- Rear half of the rim round a mulcher's belt drive; keeps hands out and the belt in. 150 a year.
- Datum: the rotor's axis, x forward, z up.
- Lower pulley with belt: radius 56 mm, at the datum.
- Upper pulley with belt: radius 81 mm, at x −171, z 208. It moves along the line of centres, from 18 mm nearer to 20 mm further away.
- Keep at least 5 mm from the belt everywhere.
- The front half of the rim meets this part at x 30, z −64, where it runs level, and at x −242, z 294.5, where it runs square to the line of centres. These are outer faces.
- Across the machine: fixed back plate at y 747, removable face plate at y 866. The face plate is cut to suit this part and carries it.
- Stones, wet grass, vibration.

A strip of 1.9 mm S235, laser-cut and folded, follows the belt closely and welds to the face plate.

Three parallel bends are enough: two of about 45 degrees round the upper pulley and one of about 50 at the floor. The flats lie 92 mm from the upper pulley's centre at its far position. After the sheet's thickness that leaves 9 mm to the belt, even at full tension travel. The long rear flat runs parallel to the line of centres, and the floor clears the lower pulley's belt by 6 mm.

The strip is 118.5 mm wide. It touches the face plate and stops 0.6 mm short of the back plate, so the guard goes on without jamming.

Each end stops 0.3 mm short of its seam. The shortest leg is 38 mm to its corner, long enough to hold in the press brake.

The model, in build123d:

```python
"""Guard rear wall. X is forward and Y is up (the brief's z), both from the rotor's axis; Z starts at the face plate and runs toward the back plate."""

from math import atan2, cos, degrees, radians, sin
from build123d import *

T2 = 1.9
T3 = 3.04
T5 = 4.76
T6 = 6.35
T8 = 7.94
BEND_R = {T2: 2.5, T3: 4, T5: 6, T6: 8, T8: 10}
GEARBOX_AT = (-171, 208)
BELT_TRAVEL = (-18, 20)
GUARD_Y = (747.5, 866)
GUARD_HALF = 92
GUARD_FLOOR = -64


def polar(centre, r, angle):
    return (centre[0] + r * cos(radians(angle)), centre[1] + r * sin(radians(angle)))


def bearing_of(a, b):
    return degrees(atan2(b[1] - a[1], b[0] - a[0]))


BELT_ANGLE = bearing_of((0, 0), GEARBOX_AT)


def outline(points):
    """A polygon; a third number rounds that corner."""
    with BuildSketch() as sketch:
        area = sum(a[0] * b[1] - b[0] * a[1] for a, b in zip(points, points[1:] + points[:1]))
        Polygon(*[p[:2] for p in (points if area > 0 else points[::-1])], align=None)
        for x, y, *r in points:
            if r and r[0]:
                fillet(sketch.vertices().sort_by_distance((x, y, 0))[0], r[0])
    return sketch.sketch


def beside(path, t):
    """The line that runs t to the left of a path."""
    ways = [bearing_of(a, b) for a, b in zip(path, path[1:])]
    turns = [0, *((b - a + 180) % 360 - 180 for a, b in zip(ways, ways[1:])), 0]
    return [polar(p, t / cos(radians(turn / 2)), way + turn / 2 + 90) for p, way, turn in zip(path, ways[:1] + ways, turns)], turns


def folded(path, t):
    """The section of a folded sheet that lies to the left of a path."""
    other, turns = beside(path, t)
    r = BEND_R[t]
    near = [(*p, turn and (r + t if turn > 0 else r)) for p, turn in zip(path, turns)]
    far = [(*p, turn and (r if turn > 0 else r + t)) for p, turn in zip(other, turns)]
    return outline(near + far[::-1])


def plate(face, t, holes=(), windows=()):
    """A flat piece; holes are (x, y, diameter)."""
    with BuildPart() as piece:
        with BuildSketch():
            add(face)
            for x, y, d in holes:
                with Locations((x, y)):
                    Circle(d / 2, mode=Mode.SUBTRACT)
            for window in windows:
                add(window, mode=Mode.SUBTRACT)
        extrude(amount=t, dir=(0, 0, 1))
    return piece.part


def on_belt(along, across):
    """From the upper pulley's axis: away from the rotor, and to the rear."""
    return polar(polar(GEARBOX_AT, along, BELT_ANGLE), across, BELT_ANGLE + 90)


GUARD_END, GUARD_CORNER = BELT_TRAVEL[1] + GUARD_HALF, 54
GUARD_REAR = [on_belt(GUARD_END, GUARD_HALF - GUARD_CORNER), on_belt(GUARD_END - GUARD_CORNER, GUARD_HALF), (-66, GUARD_FLOOR)]
GUARD_SEAM = 30  # on the floor, ahead of the rotor's axis
path = [on_belt(GUARD_END, 0.3), *GUARD_REAR, (GUARD_SEAM - 0.3, GUARD_FLOOR)]
depth = GUARD_Y[1] - GUARD_Y[0]
t = T2

result = plate(folded(path, t), depth)
```
